Under a ceiling fan this part carries the glass shade and takes the heat of the light. Datum: the underside of the steel pan it is bolted to; heights are downward.

- LED board, 24 W: a ring 156 mm outside, 76 mm inside, taped beneath, with three M3 bolts at 48 mm radius (30, 150, 270 degrees) that run through to the pan.
- Fan: M4 screws at 28.5 mm radius. Those at 90 and 210 degrees are already started, heads 8 mm wide; the unit hangs on them, and a third at 330 degrees locks it. A 21 mm nut and leads come through the middle. One 4 mm earth stud, 26 mm out at 280 degrees.
- Shade, 0.9 kg: neck 178 mm across, top at 5.7 mm. Three lugs at 90, 210 and 330 degrees reach 94.5 mm radius. Their flat undersides, at 18.5 mm, are 21.5 mm long between a stop and a ridge. Foam pads, 8 × 18 mm at 85.5 mm radius, press the neck down.

Stay within 99.5 mm radius. Hold four times the shade. 30,000 yearly.

Heat picks the material: 1.5 mm aluminium sheet, 5052, spreads the board's 24 W into the pan, and it bends well. A 162 mm disc backs the whole board.

Three arms, 20 mm wide, run out from the disc, turn down and end in lips that point inward to 90 mm radius. That clears the neck by 1 mm and puts 4.5 mm of lip under each lug. The 20 mm width fits the lugs' 21.5 mm seats and also gives the foam pads their backing.

Four times the shade's weight is 35 N, or 12 N for each lip. At the arm's root, 11 mm inward, that makes 18 MPa, a tenth of what this sheet bears.

The part is stamped, with 2 mm inside bend radii. Two keyholes, turned through 20 degrees, hang it on the started screws, and a 30 mm hole clears the nut.

CAD program (FreeCAD, mm):

```python
"""Shade holder. Spreads the board's heat into the pan, and carries the shade on three lips."""

import FreeCAD as App
import Part
from FreeCAD import Vector
from math import cos, radians, sin

CLEAR = {3: 3.4, 4: 4.5, 5: 5.5}
PAN_HEADS = {3: (5.6, 2.4), 4: (8, 3.1), 5: (9.5, 3.7)}
PAN_SCREW_R, PAN_KEY_ANGLES, PAN_LOCK_ANGLE, PAN_TWIST, PAN_HOLE = 28.5, (90, 210), 330, -20, 30
LIGHT_ANGLES = (*PAN_KEY_ANGLES, PAN_LOCK_ANGLE)
LIGHT_EARTH_R, LIGHT_EARTH_ANGLE = 26, 280
HOLDER_T, HOLDER_D, BEND_R, TAB_R, TAB_W, TAB_L, LIP_R = 1.5, 162, 2, 96.5, 20, 20, 90
BOARD_SCREW_R = 48
BOARD_SCREW_ANGLES = (30, 150, 270)


def polar(r, angle):
    return Vector(r * cos(radians(angle)), r * sin(radians(angle)), 0)


def circle(r, angles):
    return [polar(r, angle) for angle in angles]


def keyholes(r, angles, twist, head, depth):
    """Slots for M4 screws that are already started; their heads pass at the far end."""
    inner, outer = r - CLEAR[4] / 2, r + CLEAR[4] / 2
    down = Vector(0, 0, -depth)
    holes = [
        Part.makeCylinder(head / 2 + 0.4, 2 * depth, at + down)
        for at in circle(r, [angle + twist for angle in angles])
    ]
    for angle in angles:
        tip = polar(r, angle) + polar(CLEAR[4] / 2, angle + 90)
        outline = Part.Wire([
            Part.Arc(polar(inner, angle + twist), polar(inner, angle + twist / 2), polar(inner, angle)).toShape(),
            Part.Arc(polar(inner, angle), tip, polar(outer, angle)).toShape(),
            Part.Arc(polar(outer, angle), polar(outer, angle + twist / 2), polar(outer, angle + twist)).toShape(),
            Part.LineSegment(polar(outer, angle + twist), polar(inner, angle + twist)).toShape(),
        ])
        outline.translate(down)
        holes.append(Part.Face(outline).extrude(Vector(0, 0, 2 * depth)))
    return holes[0].multiFuse(holes[1:])


PAN_HOLES = [(PAN_HOLE, Vector(0, 0, 0)), (CLEAR[4], polar(PAN_SCREW_R, PAN_LOCK_ANGLE)), *[(CLEAR[3], at) for at in circle(BOARD_SCREW_R, BOARD_SCREW_ANGLES)]]
HOLDER_HOLES = [*PAN_HOLES, (4, polar(LIGHT_EARTH_R, LIGHT_EARTH_ANGLE))]


def pan_keyholes(depth):
    return keyholes(PAN_SCREW_R, PAN_KEY_ANGLES, PAN_TWIST, PAN_HEADS[4][0], depth)


def cross_edges(shape, x):
    """Edges that run across the arm, along Y, at the given x."""
    return [
        e for e in shape.Edges
        if len(e.Vertexes) == 2
        and abs(e.Vertexes[0].Y - e.Vertexes[1].Y) > TAB_W / 2
        and abs(e.CenterOfMass.x - x) < 0.01
    ]


t = HOLDER_T
profile = [(0, 0), (0, -t), (TAB_R, -t), (TAB_R, t - TAB_L), (LIP_R, t - TAB_L), (LIP_R, -TAB_L), (TAB_R + t, -TAB_L), (TAB_R + t, 0), (0, 0)]
outline = Part.makePolygon([Vector(x, -TAB_W / 2, z) for x, z in profile])
arm = Part.Face(outline).extrude(Vector(0, TAB_W, 0))
arm = arm.makeFillet(BEND_R, cross_edges(arm, TAB_R))
arm = arm.makeFillet(BEND_R + t, cross_edges(arm, TAB_R + t))

holder = Part.makeCylinder(HOLDER_D / 2, t, Vector(0, 0, -t))
holder = holder.multiFuse([arm.rotated(Vector(0, 0, 0), Vector(0, 0, 1), angle) for angle in LIGHT_ANGLES])
holder = holder.removeSplitter()
for d, at in HOLDER_HOLES:
    holder = holder.cut(Part.makeCylinder(d / 2, 3 * t, at + Vector(0, 0, -2 * t)))
holder = holder.cut(pan_keyholes(2 * t))

result = holder.removeSplitter()
Part.show(result)
```
